Two levers share one pivot on a corkscrew's nose, and the outer must spring back after a finger has pushed it 9° toward the inner. We need the spring.

Pivot as origin, tool closed, x toward the tail, y toward the handle, z from the middle plane:
- Room round the pivot: a slot 2.5 mm wide, open at the nose, with a 4.85 mm bush through it. The next parts in the slot start at x = 11 above y = 8, and at x = 20 below that.
- Outer lever: push on the inside of its web, y = -9.2, anywhere from x = 12 to 33.
- Inner lever: bear on the lower edge of its back arm, y = -3.3, z = -4.1 to -5.1, near x = 14.
- Keep out of the cap lifter's mouth, x = 0 to 11 below y = -4.

The finger acts 22 mm from the pivot and may need 5 N at most. Expect 10,000 pushes, with wine about. 100,000 springs a year.

A torsion coil round the bush uses the empty slot and needs no fixing of its own. I wind it from 0.9 mm stainless spring wire, sold as type 302. About 1.6 turns take up 2.37 mm of the 2.5 mm slot.

The mean diameter is 6.4 mm, an index of 7, which a coiler handles easily. Inside, 5.5 mm leaves room over the 4.85 mm bush, and it needs some, because the push winds the coil tighter.

One leg runs out to x = 14.5 and is then cranked down to the outer lever's web, so it passes behind the cap lifter's mouth. Its foot lies flat on the web for about 2 mm. The other leg turns sideways at x = 14 and hooks under the inner lever's arm.

The coil is wound so that fitting it takes 18° of wind-up, which keeps the lever pressed out at rest. I estimate 39 N mm there and 59 N mm fully pushed, or 2 to 3 N at the finger, to be tested.

The part in FreeCAD (millimetres):

```python
"""Return spring, drawn as fitted, with the levers at rest.

Wind it with 18° less wrap: free, its cranked leg stands 18° further round toward -y.
"""

import FreeCAD as App
import Part
from FreeCAD import Vector
from math import asin, atan2, cos, degrees, hypot, radians, sin, tan


def polar(radius, angle):
    return radius * cos(radians(angle)), radius * sin(radians(angle))


def rounded(points, radius):
    edges = []
    start = points[0]
    for before, corner, after in zip(points, points[1:], points[2:]):
        back = (before - corner).normalize()
        ahead = (after - corner).normalize()
        half = back.getAngle(ahead) / 2
        setback = radius / tan(half)
        arc_start = corner + back * setback
        arc_end = corner + ahead * setback
        arc_middle = corner + (back + ahead).normalize() * (radius / sin(half) - radius)
        edges.append(Part.LineSegment(start, arc_start).toShape())
        edges.append(Part.Arc(arc_start, arc_middle, arc_end).toShape())
        start = arc_end
    edges.append(Part.LineSegment(start, points[-1]).toShape())
    return edges


SHEET_T = 1.0
WEB_Y = -10.2
ARM_HALF = 3.3
RETURN_WIRE = 0.9
RETURN_R = 3.2
RETURN_PITCH = 0.92
HOOK_R, HOOK_Z, FOOT_Y = 1.8, -5.1, WEB_Y + SHEET_T + RETURN_WIRE / 2
CRANK, HOOK_AT = [(19, FOOT_Y), (15.5, FOOT_Y), (14.5, -1.7)], (14, -ARM_HALF - RETURN_WIRE / 2)
LEG_ANGLES = [degrees(atan2(y, x) + side * asin(RETURN_R / hypot(x, y))) for (x, y), side in [(CRANK[-1], 1), (HOOK_AT, -1)]]
RETURN_WRAP = 540 + LEG_ANGLES[0] - LEG_ANGLES[1]
RETURN_Z = RETURN_PITCH * RETURN_WRAP / 720

coil = Part.makeHelix(RETURN_PITCH, 2 * RETURN_Z, RETURN_R)
coil.Placement = App.Placement(Vector(0, 0, RETURN_Z), App.Rotation(LEG_ANGLES[0] - 90, 0, 180))
coil_start = Vector(*polar(RETURN_R, LEG_ANGLES[0] - 90), RETURN_Z)
coil_end = Vector(*polar(RETURN_R, LEG_ANGLES[1] + 90), -RETURN_Z)
leg = rounded([Vector(*at, RETURN_Z) for at in CRANK] + [coil_start], HOOK_R)
hook = rounded([coil_end, Vector(*HOOK_AT, -RETURN_Z), Vector(*HOOK_AT, HOOK_Z)], HOOK_R)
path = Part.Wire(leg + coil.Edges + hook)

profile = Part.Wire(Part.makeCircle(RETURN_WIRE / 2, Vector(*CRANK[0], RETURN_Z), Vector(-1, 0, 0)))
spring = path.makePipeShell([profile], True, False, 0)

result = spring
Part.show(result)
```
